This is the lower of two plates that hold a walking robot's hip bearings. Two a year.

Datum: midway between the two upright hip axes, at x = ±94; y runs to the rear. On each axis stands a bearing housing with a foot of 50.95 mm, a 65 mm flange that rests on the plate and four M3 threads on a 59 mm circle. The upper plate is held off by bars at x = ±146, with M4 threads at y = ±40, and by pillars at x = ±60, y = ±52. An inertial unit sits at y = -24, its screws 26 mm apart. The trunk's posts have their inner faces at y = ±68.1.

A kick pushes a housing's foot fore or aft with 2.9 kN; the upper plate takes the opposite force.

The chest plate's inner face is at y = -84. Just below, the turning hips come within 5 mm of it, so its lower edge must not be pushed in. Screw heads must not hang down into the hips.

The kick reaches this plate only in its own plane, so it can be thin. I cut it from 3.42 mm 6061 plate. A 51 mm bore takes each housing's foot, and 2.9 kN over 51 x 3.42 mm is 17 MPa. The screws merely hold the housing down.

The plate is 304 mm wide, to cover the bars, and 136 mm deep, to fit between the posts. In front of each hip a tongue, 10 mm wide, runs on to y = -84. It backs the chest plate exactly where the hips come nearest.

Windows take out the middle and the corners. Those beside the hips start at y = ±34, just outside the 65 mm flanges, so each housing rests on an unbroken ring. A web across the middle carries the inertial unit.

Housing, bar and pillar screws are countersunk from below. The plate is too large to tumble, so the mill breaks its edges on both faces.

The part in CadQuery (millimetres):

```python
"""Lower pelvis plate. A tongue in front of each turning hip backs the chest plate, so that neither its own bow nor a push brings its lower edge nearer."""

import math
import cadquery as cq

PLATE_4 = 3.42
PLATE_10 = 9.53
CORNER = 3.5  # radius of the outline's corners; the windows have 6
CLEARANCE = {2: 2.4, 2.5: 2.9, 3: 3.4, 4: 4.5, 5: 5.5}
SUNK_HEAD = 2.24  # ISO 10642 head, in screw diameters
HIP_X = 94
HOUSING_D = 51
HOUSING_CIRCLE = 59
TONGUE_W = 10  # on the lower plate, behind the chest plate's lower edge
BAR_SCREW_Y = 40
PILLAR_AT = (120, 104)
IMU_Y = -24
IMU_SCREWS = 26
CHEST_BOTTOM = 50
CHEST_BOTTOM_W = 300
CHEST_TAPER = 6
TRUNK_Y = 84
POST = 15.875
POST_IN = TRUNK_Y - POST
PELVIS_BOLT_Z = (79, 95)
SIDES = {-1: "right", 1: "left"}


def ring(d, count, start=0):
    return [(d / 2 * math.cos(a), d / 2 * math.sin(a)) for a in (math.radians(start + 360 * k / count) for k in range(count))]


def corners(w, h, at=(0, 0)):
    return [(at[0] + i * w / 2, at[1] + j * h / 2) for j in (-1, 1) for i in (-1, 1)]


def both_sides(x, y):
    return [(side * x, y) for side in SIDES]


def chest_x(z):
    """Half the chest's width along its taper."""
    return CHEST_BOTTOM_W / 2 + (z - CHEST_BOTTOM) * math.tan(math.radians(CHEST_TAPER))


def post_x(z):
    return chest_x(z) - POST / 2


BAR_X = post_x(sum(PELVIS_BOLT_Z) / 2)

HOUSING_SCREW_AT = ring(HOUSING_CIRCLE, 4, 45)
PELVIS_W, PELVIS_SCREW_AT = 2 * BAR_X + PLATE_10 + 3, [*corners(2 * BAR_X, 2 * BAR_SCREW_Y), *corners(*PILLAR_AT)]

plate = (
    cq.Workplane("XY")
    .rect(PELVIS_W, 2 * POST_IN)
    .extrude(PLATE_4)
    .pushPoints(both_sides(HIP_X, -POST_IN))
    .rect(TONGUE_W, 2 * POST)
    .extrude(PLATE_4)
    .edges("|Z")
    .fillet(CORNER)
)

windows = (
    cq.Workplane("XY")
    .pushPoints([(0, 26)])
    .rect(102, 66)
    .pushPoints([(0, -51.5)])
    .rect(102, 19)
    .pushPoints(both_sides(37, IMU_Y))
    .rect(28, 22)
    .pushPoints(corners(210, 94))
    .rect(68, 26)
    .extrude(PLATE_4)
    .edges("|Z")
    .fillet(6)
)

# inertial unit screws and housings' feet
plate = (
    plate.cut(windows)
    .pushPoints(both_sides(IMU_SCREWS / 2, IMU_Y))
    .circle(CLEARANCE[3] / 2)
    .pushPoints(both_sides(HIP_X, 0))
    .circle(HOUSING_D / 2)
    .cutBlind(PLATE_4)
)

# bar and pillar screws, then housing screws, sunk from below
result = (
    plate.faces("<Z")
    .workplane(origin=(0, 0, 0))
    .pushPoints(PELVIS_SCREW_AT)
    .cskHole(CLEARANCE[4], SUNK_HEAD * 4, 90)
    .pushPoints([(side * HIP_X + x, y) for side in SIDES for x, y in HOUSING_SCREW_AT])
    .cskHole(CLEARANCE[3], SUNK_HEAD * 3, 90)
)
```
